Sprung lever that presses filament against a toothed wheel. Datum: the wheel's axis, x toward the pivot, y up, z along the axis; the wheel is 12.6 across.

The pivot is a 5 mm bush at (15.5, 15.5), free from z = 3.5 to 15.1. A 623 bearing, 10 across and 4 wide, goes on the lever with an M3 screw at (11.3, 0). It takes up z = 8 to 12, over a 1 mm shim. Filament of 1.75 mm comes down through the lever at x = 7, z = 9.5; while it runs, it holds the lever open by 6°.

A spring at x = −11.5, z = 9.5 pushes up at y = 10.5, with 28 N while feeding and 33 N at 8.7°, fully open. It needs an M3 peg. A thumb must open the lever from the side away from the pivot. We build 1,500 feeders a year.

Spring, bearing and thumb all act about one pivot, so I settle the arms first. The spring acts at 27 mm and the bearing at 15.5 mm: 28 × 27 / 15.5 = 49 N on the filament. The arm runs on to x = −30. A thumb at x = −25 has 40.5 mm and needs 33 × 27 / 40.5 = 22 N to open it fully.

The lever is milled from 6061 aluminium. The arm is 10 mm high and 11 mm thick, which leaves 0.3 mm at each end of the bush. The leg to the bearing is only 3.2 mm thick, so the shim and bearing sit on it at their height. A 3.5 mm radius joins leg and arm.

The filament's 2.2 mm bore leans by 6°, so it stands upright while filament holds the lever open. Its mouth is widened to 3.4 mm. The pivot bore is 5.1 mm, and two M3 threads take the bearing's screw and the spring's peg.

CAD program (build123d, mm):

```python
"""Feeder lever. x and y are the brief's; z = 0 is the lever's underside, which lies at the brief's z = 3.8 (LEVER_Z)."""

import math
from build123d import *

NEMA_HOLES = 31
FEEDER_W = 42
FILAMENT_X = 7
FILAMENT_Z = 9.5
FILAMENT_BORE = 2.2
FILAMENT_MOUTH = 3.4
DRIVE_MODULE = 0.3
DRIVE_TEETH = 40
DRIVE_D = DRIVE_MODULE * (DRIVE_TEETH + 2)
PINCH_X = DRIVE_D / 2 + 5
LEVER_Z, LEVER_T, LEVER_W, LEVER_LEG, LEVER_END, LEVER_BORE = 3.8, 11, 10, 3.2, -30, 5.1
FEEDER_SPRING_X = -11.5
LEVER_FEEDING = 6  # degrees by which a filament holds it open


def lever_outline():
    half = NEMA_HOLES / 2
    with BuildSketch() as outline:
        SlotCenterPoint(((half + LEVER_END + LEVER_W / 2) / 2, half), (half, half), LEVER_W)
        SlotCenterPoint(((half + PINCH_X) / 2, half / 2), (PINCH_X, 0), 8)
        fillet([v for v in outline.vertices() if abs(v.Y - half + LEVER_W / 2) < 0.01 and 0 < v.X < half - 1], 3.5)
    return outline.sketch


def lever_inlet():
    """The mouth of the lever's bore, which leans so that it lies in the filament's line while the lever feeds."""
    lean, half = math.radians(LEVER_FEEDING), NEMA_HOLES / 2
    x = half - (half - FILAMENT_X) / math.cos(lean) + LEVER_W / 2 * math.tan(lean)
    return Plane((x, half + LEVER_W / 2, FILAMENT_Z - LEVER_Z), z_dir=(math.sin(lean), math.cos(lean), 0))


half = NEMA_HOLES / 2
with BuildPart() as lever:
    extrude(lever_outline(), LEVER_T)
    with Locations((0, half - LEVER_W / 2, LEVER_LEG)):
        Box(100, FEEDER_W, LEVER_T, align=(Align.CENTER, Align.MAX, Align.MIN), mode=Mode.SUBTRACT)
    with Locations((half, half)):
        Hole(LEVER_BORE / 2)
    with Locations((PINCH_X, 0)):
        Hole(3 / 2)  # M3 for the pinch bearing
    with Locations(lever_inlet()):
        CounterSinkHole(FILAMENT_BORE / 2, FILAMENT_MOUTH / 2, counter_sink_angle=90)
    with Locations(Plane((FEEDER_SPRING_X, 0, FILAMENT_Z - LEVER_Z), z_dir=(0, 1, 0))):
        Hole(3 / 2)  # M3 for the spring's peg

result = lever.part
```
